Two flipper arms on a stair climber are raised by one pair of levers in the middle of the machine, and this part carries the levers' force out to both arms. It lies parallel to the arms' pivot, 335 mm from it. Measured from the machine's middle, the two levers grip it between 18.5 and 33.5 mm on each side. The arms' side plates start at 270 mm on each side and are 40 mm thick there.

Often only one arm touches a step. The levers then push the part with 30 kN, and half of that reaches the loaded arm by way of the free one, as a torque of 5 kN m along the part. The arms have to come off for repair. The part is exposed to rain and grit. One goes into each machine, 60 a year.

The worst case is one loaded arm. The torque of 5 kN m then gives about 330 MPa of shear in the ends, the weakest section. S355 of this thickness would yield at 193, so I use a 55 mm bar of quenched and tempered 42CrMo4, good for about 375 at this size. Welding would spoil that strength, so nothing is welded to it.

Both arms must turn together, so each end is milled to a 41.9 mm square that fits a square hole in the arm. The square is 39 mm long in a 40 mm plate. A washer and an M12 bolt in the tapped end can therefore draw the plate hard against the shoulder, and the bar's end is free again once that bolt is out. Chamfers of 2.5 mm help the square find its hole.

Overall length is 618 mm. The middle is ground to 54.96 mm for the levers' 55 mm bores; that seat and the squares stay free of paint.

The part in FreeCAD (millimetres):

```python
"""Cross bar. Quenched and tempered, and nowhere welded. It ties the arms together in torsion, so that one alone may bear.

Z runs along the bar from one end; the machine's middle is at z = 309.
"""

import FreeCAD as App
import Part
from FreeCAD import Vector
from math import radians, tan

PLATE = 15
ARM_X = 370
ARM_INSIDE = 170  # between the two plates of an arm
BAR_D = 55
BAR_PLAY = 0.04
BAR_END = dict(square=42, play=0.1, length=39, lead=2.5, screw=12, thread_l=26)  # in the inner plates
PITCH = {3: 0.5, 4: 0.7, 6: 1, 8: 1.25, 10: 1.5, 12: 1.75, 16: 2, 20: 2.5, 24: 3}
TAP_DRILL = {3: 2.5, 4: 3.3, 6: 5, 8: 6.8, 10: 8.5, 12: 10.2, 16: 14, 20: 17.5, 24: 21}


def tapped(d, depth):
    """A blind tapped hole that goes down from z = 0, with its deeper core hole."""
    core, floor = TAP_DRILL[d] / 2, depth + 3 * PITCH[d]
    tip = core * tan(radians(31))
    thread = Part.makeCylinder(d / 2, depth, Vector(0, 0, -depth))
    drill = Part.makeCylinder(core, floor, Vector(0, 0, -floor))
    point = Part.makeCone(0, core, tip, Vector(0, 0, -floor - tip))
    return thread.multiFuse([drill, point]).removeSplitter()


ARM_HALF = ARM_INSIDE / 2 + PLATE  # to the outer face of a plate
INNER_PLATE = ARM_X - ARM_HALF
BAR_L, BAR_FLATS = 2 * (INNER_PLATE + BAR_END["length"]), BAR_END["square"] - BAR_END["play"]

bar = Part.makeCylinder((BAR_D - BAR_PLAY) / 2, BAR_L)
for z in (0, BAR_L - BAR_END["length"]):
    around = Part.makeCylinder(BAR_D, BAR_END["length"], Vector(0, 0, z))
    square = Part.makeBox(BAR_FLATS, BAR_FLATS, BAR_END["length"], Vector(-BAR_FLATS / 2, -BAR_FLATS / 2, z))
    bar = bar.cut(around.cut(square))
bar = bar.removeSplitter()

rims = [e for e in bar.Edges if e.CenterOfMass.z < 0.001 or e.CenterOfMass.z > BAR_L - 0.001]
bar = bar.makeChamfer(BAR_END["lead"], rims)

hole = tapped(BAR_END["screw"], BAR_END["thread_l"])
bar = bar.cut(hole.translated(Vector(0, 0, BAR_L)))
bar = bar.cut(hole.rotated(Vector(0, 0, 0), Vector(1, 0, 0), 180))

result = bar
Part.show(result)
```
